A two-wheeled toy robot rests on a third point behind its wheels. This part is that point, and it slides over indoor floors whenever the robot drives, forward or backward.

- It bolts to the rear face of a 3 mm plate, through one kit hole: 7.6 mm across with four notches reaching 11 mm. The fastener needs 3 mm of thickness from this part. Its head is 12.6 mm across and stands 7.3 mm off the stack; its other end comes 2.3 mm through.
- On the rear face, the hole's centre is 15.4 mm above the floor. The plate leans 6.4 degrees from plumb, its lower end forward.
- Floor contact must lie at least 15 mm behind the plate.
- The floor pushes up with 0.9 N at rest, and with 2.4 N when both drives pull their hardest.
- It must not scratch floors or catch on rug edges.
- Children should be able to bolt another kit piece to it.
- Yearly need: 20,000.

The part is a strip with two bends: one leg against the plate, the second standing out behind as a foot, and the third turned up by 45° behind the heel. All are 19.6 mm wide and 3 thick, and the outer edges along both sides are rounded by 2 mm, through both bends. The upright and the third leg are 19.8 mm long inside, each with one kit hole 10 mm from its bend; the third leg's is for a further piece. The foot is 19 mm long inside and has no hole.

The foot's underside lies 13 mm below the bolt, and the heel's inside corner 22 mm behind the plate. With the lean, and taken round the bend's 3 mm outside, the heel reaches 10 cos 6.4° + 22 sin 6.4° + 3 = 15.4 mm down, just to the floor. The foot slopes toward the heel, so only that bend drags, on the 15.6 mm between its rounded edges. The third leg's end is a half circle.

The third leg is there for two needs that a plain angle misses. Under a hole in the foot, 10 mm from the first bend, only 9 sin 6.4° = 1.0 mm would be free, where a fastener's end takes 2.3 mm, and a head on top would run into the upright leg's if that were put in from behind. The third leg stands at 45 − 6.4 = 38.6° to the floor, so the end of a fastener in its hole, 8.8 mm across, is 3 + 5.6 sin 38.6° − 5.3 cos 38.6° = 2.4 mm clear. And when the robot backs up, a plain foot's end would lead, and butt against any rug edge much thicker than a 0.8 mm round on it. The third leg leads instead, as a ramp whose end is 3 + 19.8 sin 38.6° − 3 cos 38.6° = 13 mm off the floor. It rises 19.8 sin 45° = 14 mm above the foot, across the line of the upright leg's bolt, 10 mm up, and the line of its own hole's bolt runs into the plate. A straight driver then reaches neither head from behind, so the further piece must be bolted on first, and the part's own fastener put in from the plate's front, where its head has room. In a turn the heel swings sideways, and a square corner would lead, which could scratch the floor and butt against any rug edge. The 2 mm round meets an edge 2 (1 − cos 45°) = 0.6 mm thick at 45°, and thicker ones more steeply; one of over 2 mm meets the foot's upright side, and can still catch there. Going forward, the first bend leads, only 2 mm off the floor, so thick rugs need a test, in turns too.

At 2.4 N the upright leg bends by about 50 N mm. Across its hole, less the rounded edges, that is 50/10.8, or 5 MPa, so ABS is ample. It is injection moulded with a slide for each leg. Wear at the heel needs a test.

The part in FreeCAD (millimetres):

```python
"""Tail bracket. The origin is the first bend's inside corner, at mid-width; y runs back along the foot, z up along the plate. The bolt's hole meets the plate at (0, -3, 10)."""

import FreeCAD as App
import Part
from FreeCAD import Vector
from math import atan2, cos, degrees, hypot, radians, sin, tan

PITCH = 20
PLATE = 3
HALF_STRIP = 9.8  # from a hole to the edge; neighbours lie 0.4 apart
HOLE_D = 7.6
NOTCH_TIP = 5.5
NOTCH_NECK = (4.15, 0.62)
RING_D, RING_W, RING_DEPTH = 14.6, 0.5, 0.15  # the fine line round each hole
CROWN = 0.1  # draft of a bracket's inner faces, from its middle to each edge
BEND_R = (1, 3)
LEG = PITCH + PITCH / 2 + HALF_STRIP
HEEL_Y = 19  # the tail drags on the outer round of the bend here
TURN_UP = 45  # the leg behind the heel rides up rug edges, and holds a further piece's fastener clear of the floor
SIDE_R = 2  # the heel swings sideways in a turn, so no square corner may drag; the ring lines leave room for no more than 2.2
TAIL_PATH = [(HEEL_Y + (LEG - PITCH) * cos(radians(TURN_UP)), (LEG - PITCH) * sin(radians(TURN_UP))), (HEEL_Y, 0), (0, 0), (0, LEG - PITCH)]


def polar(r, angle):
    return r * cos(radians(angle)), r * sin(radians(angle))


def spun(point, angle):
    return polar(hypot(*point), degrees(atan2(point[1], point[0])) + angle)


def kit_hole():
    """The kit's hole with its four notches, from 1 below the plate to 1 above it."""
    x, y = NOTCH_NECK
    edges = []
    for angle in range(0, 360, 90):
        for arc in (((x, -y), (NOTCH_TIP, 0), (x, y)), ((x, y), polar(HOLE_D / 2, 45), (y, x))):
            edges.append(Part.Arc(*[Vector(*spun(p, angle), -1) for p in arc]).toShape())
    return Part.Face(Part.Wire(edges)).extrude(Vector(0, 0, PLATE + 2))


def plate_cuts(holes):
    """Kit holes with their ring lines, for a plate from z = 0 to PLATE."""
    r, w = RING_D / 2, RING_W / 2
    corners = [Vector(r - w, 0, PLATE), Vector(r + w, 0, PLATE), Vector(r, 0, PLATE - RING_DEPTH)]
    ring = Part.Face(Part.makePolygon(corners + corners[:1])).revolve(Vector(0, 0, 0), Vector(0, 0, 1), 360)
    return [cut.translated(Vector(*at, 0)) for at in holes for cut in (kit_hole(), ring)]


def shifted(path, by):
    """The path moved to its left, with mitred corners."""
    left = [Vector(a[1] - b[1], b[0] - a[0], 0).normalize() for a, b in zip(path, path[1:])]
    mitres = [left[0], *[(m + n) * (1 / (1 + m.dot(n))) for m, n in zip(left, left[1:])], left[-1]]
    return [(p[0] + m.x * by, p[1] + m.y * by) for p, m in zip(path, mitres)]


def rounded(points, radii):
    """A closed wire through the points, each corner rounded by its radius."""
    corners = []
    for k, (p, radius) in enumerate(zip(points, radii)):
        if not radius:
            corners.append([p])
            continue
        back = (points[k - 1] - p).normalize()
        ahead = (points[(k + 1) % len(points)] - p).normalize()
        half = back.getAngle(ahead) / 2
        reach = radius / tan(half)
        middle = (back + ahead).normalize() * (radius / sin(half) - radius)
        corners.append([p + back * reach, p + middle, p + ahead * reach])
    edges = []
    for corner, following in zip(corners, corners[1:] + corners[:1]):
        if len(corner) == 3:
            edges.append(Part.Arc(*corner).toShape())
        edges.append(Part.LineSegment(corner[-1], following[0]).toShape())
    return Part.Wire(edges)


def bracket_legs(path):
    """Each leg's inner face as a placement (x from the bend along the leg, z outward) and its holes."""
    legs = []
    for k, (a, b) in enumerate(zip(path, path[1:])):
        start, end = [Vector(0, *p) for p in ((b, a) if k == 0 else (a, b))]
        holes = [((n + 0.5) * PITCH, 0) for n in range(round((end - start).Length / PITCH))]
        along = (end - start).normalize()
        outward = Vector(0, a[1] - b[1], b[0] - a[0]).normalize()
        legs.append((App.Placement(start, App.Rotation(along, outward.cross(along), outward, "ZXY")), holes))
    return legs


def bracket(path, side_r=0):
    """A strip bent along a path (y, z) that follows its inner face. Its outer edges along both sides can be rounded."""
    legs, outer = bracket_legs(path), shifted(path, PLATE)
    radii = [radius for r in BEND_R for radius in (0, *[r] * (len(path) - 2), 0)]
    sections = []
    for x, relief in ((-HALF_STRIP, CROWN), (0, 0), (HALF_STRIP, CROWN)):
        inner = shifted(path, relief)
        sections.append(rounded([Vector(x, *p) for p in inner + outer[::-1]], radii))
    strip = Part.makeLoft(sections, True, True).removeSplitter()
    if side_r:  # from the first leg's edges the round runs on through the bends
        middle = [sum(c) / 2 for c in zip(*outer[:2])]
        spots = [Part.Vertex(x, *middle) for x in (-HALF_STRIP, HALF_STRIP)]
        strip = strip.makeFillet(side_r, [min(strip.Edges, key=lambda e: e.distToShape(spot)[0]) for spot in spots])
    for face, holes in (legs[0], legs[-1]):
        x, r, z = holes[-1][0], HALF_STRIP - 0.01, -PLATE - 1
        outline = Part.makePolygon([Vector(x, r, z), Vector(x, PITCH, z), Vector(x + PITCH, PITCH, z),
                                    Vector(x + PITCH, -PITCH, z), Vector(x, -PITCH, z), Vector(x, -r, z)])
        end = Part.Arc(Vector(x, -r, z), Vector(x + r, 0, z), Vector(x, r, z)).toShape()
        waste = Part.Face(Part.Wire(outline.Edges + [end])).extrude(Vector(0, 0, 2 * (PLATE + 1)))
        strip = strip.cut(waste.transformed(face.toMatrix()))
    for face, holes in (legs[0], legs[-1]):  # none in the foot, where a fastener's end would drag
        for cut in plate_cuts(holes):
            strip = strip.cut(cut.transformed(face.toMatrix()))
    return strip


result = bracket(TAIL_PATH, SIDE_R)
Part.show(result)
```
